Between the body of a drawing robot and each of its three pen holders sits a link that lets the child swing the pen sideways and tilt it, and then stays put. From the upright swing bolt, at mid-thickness of a 3.2 mm lug whose corners reach 9.5 mm from that bolt, the level tilt bolt lies 15 mm out and passes through a holder end 3.2 mm thick and 12 mm high. Both bolts are M3 x 10 with 5.6 mm round heads and nuts 5.5 mm across flats and 2.4 mm thick; the joints must hold 30 N·mm in swing and 42 N·mm in tilt. Moulds may have two side cores, and 300,000 links are made yearly.

Both neighbours are 3.2 mm tongues, so the link is two identical forks at right angles. Their slots are 10.3 mm deep from the bolts, clear of the lug's 9.5 mm corners. They cross in the middle and leave four L-shaped ribs there.

Friction holds the pose. 42 N·mm on two faces at 4 mm mean radius, with a friction of 0.3, needs 17.5 N. The slots are moulded 3.4 mm wide, so the tongues slide in freely, and the bolt draws the 1.8 mm cheeks on to them. The mouths are flared to help small hands.

Every boss has the same hexagonal recess, 5.7 mm across flats, which takes a nut or a bolt head, so the link fits either way up. The seats are 7 mm apart, which leaves 0.6 mm of thread beyond the nut.

It is moulded in ABS. The mould halves form one slot and the two side cores the other.

The model, in CadQuery:

```python
"""Arm support. Two like forks at right angles: the swing bolt on z, the tilt bolt along y."""

import math

import cadquery as cq

DRAFT = 0.6
EDGE = 0.3
LEAD_IN = 0.3
ARM_W = 12
BOSS_D, BOSS_BLEND_R = 9.2, 2
BOLT_HOLE = 3.2
HEX_FLATS = 5.7  # takes an ISO 4032 M3 nut
HEX_DRAFT = 1
BOLT_SEAT = 3.5
STRAP_T = 1.6
TONGUE_T = 2 * STRAP_T
FORK_PLAY = 0.2  # the bolt draws the cheeks in by this much
FORK_GAP = TONGUE_T + FORK_PLAY
FORK_THROAT = 10.3
FORK_MOUTH_X, FORK_MOUTH_L, FORK_FLARE = -4.7, 1.5, 0.6  # lead-in
SUPPORT_L = 15
FORKS = (cq.Plane.XY(), cq.Plane((SUPPORT_L, 0, 0), (-1, 0, 0), (0, 1, 0)))


def boss_outline(z):
    """The bolt boss's section at height z, drawn in by the draft to each side of the middle."""
    inset = abs(z) * math.tan(math.radians(DRAFT))
    r, half, end = BOSS_D / 2 - inset, BOLT_SEAT - inset, ARM_W / 2 - inset
    blend = BOSS_BLEND_R + inset
    blend_y = half + blend
    blend_x = math.sqrt((r + blend) ** 2 - blend_y**2)
    x, y = blend_x * r / (r + blend), blend_y * r / (r + blend)
    return (
        cq.Workplane("XY", origin=(0, 0, z))
        .moveTo(end, -half)
        .lineTo(end, half)
        .lineTo(blend_x, half)
        .tangentArcPoint((x, y), relative=False)
        .threePointArc((-r, 0), (x, -y))
        .tangentArcPoint((blend_x, -half), relative=False)
        .close()
        .val()
    )


def fork_blank():
    """One fork of the support before it is slit: a round-ended slab, and a bolt boss that blends into the other fork's cheeks."""
    slab = (
        cq.Workplane("XY", origin=(0, 0, -BOLT_SEAT))
        .moveTo(0, -ARM_W / 2)
        .lineTo(SUPPORT_L, -ARM_W / 2)
        .lineTo(SUPPORT_L, ARM_W / 2)
        .lineTo(0, ARM_W / 2)
        .threePointArc((-ARM_W / 2, 0), (0, -ARM_W / 2))
        .close()
        .extrude(2 * BOLT_SEAT)
        .edges("%CIRCLE")
        .fillet(EDGE)
    )
    boss = cq.Solid.makeLoft([boss_outline(z) for z in (-ARM_W / 2, 0, ARM_W / 2)], True)
    return slab.union(cq.Workplane(obj=boss))


def slot_outline(y, reach):
    """The slot's section at y, widened by the draft to each side of the middle."""
    grow = abs(y) * math.tan(math.radians(DRAFT))
    half = FORK_GAP / 2 + grow
    mouth_x = FORK_MOUTH_X + grow * math.tan(math.atan2(FORK_FLARE, FORK_MOUTH_L) / 2)
    side = [
        (FORK_THROAT + grow, half),
        (mouth_x, half),
        (mouth_x - FORK_MOUTH_L, half + FORK_FLARE),
        (-reach - grow, half + FORK_FLARE),
    ]
    return (
        cq.Workplane("XZ", origin=(0, y, 0))
        .polyline(side + [(x, -z) for x, z in side[::-1]])
        .close()
        .val()
    )


def fork_slot(reach):
    """The room between a fork's cheeks, flared at its mouth; it runs reach past the bolt and to each side."""
    slot = cq.Solid.makeLoft([slot_outline(y, reach) for y in (-reach, 0, reach)], True)
    return cq.Workplane(obj=slot)


blank = fork_blank().val()
support = cq.Workplane(obj=blank.moved(FORKS[0].location)).union(
    cq.Workplane(obj=blank.moved(FORKS[1].location))
)

hex_d = HEX_FLATS / math.cos(math.radians(30))
hex_mouth_d = (HEX_FLATS + ARM_W * math.tan(math.radians(HEX_DRAFT))) / math.cos(math.radians(30))

for fork in FORKS:
    support = support.cut(cq.Workplane(obj=fork_slot(ARM_W).val().moved(fork.location)))
    for side in (-1, 1):
        seat = cq.Plane(fork.origin + fork.zDir * (side * BOLT_SEAT), fork.xDir, fork.zDir * side)
        pocket = (
            cq.Workplane(seat)
            .transformed(rotate=(0, 0, 30))
            .polygon(6, hex_d)
            .workplane(offset=ARM_W / 2)
            .polygon(6, hex_mouth_d)
            .loft(ruled=True)
        )
        support = (
            support.cut(pocket)
            .copyWorkplane(cq.Workplane(seat))
            .cskHole(BOLT_HOLE, BOLT_HOLE + 2 * LEAD_IN, 90, depth=BOLT_SEAT)
        )

result = support
```
